Ball bearings 6001 carry the wheels and the tipping shaft of a small robot. At three kinds of place a turning part must be kept 4 mm from a bearing's inner ring: between two bearings on one axle, between a bearing and a wheel hub, and between a bearing and a lever arm. One part should serve all of them.

- Shaft: 12.005 mm at the largest.
- The inner ring's face is 17 mm across. Beyond that lie the seal and the standing outer ring, which must not be touched.
- An end screw can clamp the stack with up to 3 kN.
- The wheel positions are near the floor, in dusty air.

There are six in each robot, 12,000 a year.

It is a plain ring, 4 mm long, that touches only the inner ring. With a 16 mm outside it stays 0.5 mm within the 17 mm face all round. The bore is 12.03 mm, so it slides over the largest shaft by hand and never has to be pressed.

The clamping force crosses 87 mm2 of section: 3,000 / 87 = 34 MPa, which is little for steel. What matters more is that the two faces are parallel, because a skewed ring would tilt the bearing. So the ring is drilled, reamed and parted from 16 mm bright bar, then held in a collet and faced to length.

Stainless 303 turns freely and needs no plating against rust near the floor. A coating would also add to the length and close the bore.

The part in build123d (millimetres):

```python
"""Spacer."""

from build123d import *

SHAFT_D = 12
SHOULDER_D = 16
SPACER_L = 4
SPACER_PLAY = 0.03
SLIP_BORE_D = SHAFT_D + SPACER_PLAY


def turned(profile):
    """A solid of revolution about Z from (diameter, z) corners."""
    with BuildPart() as part:
        with BuildSketch(Plane.XZ):
            with BuildLine():
                Polyline([(d / 2, z) for d, z in profile], close=True)
            make_face()
        revolve(axis=Axis.Z)
    return part.part


outer = SHOULDER_D
inner = SLIP_BORE_D
length = SPACER_L

result = turned([(inner, 0), (outer, 0), (outer, length), (inner, length)])
```
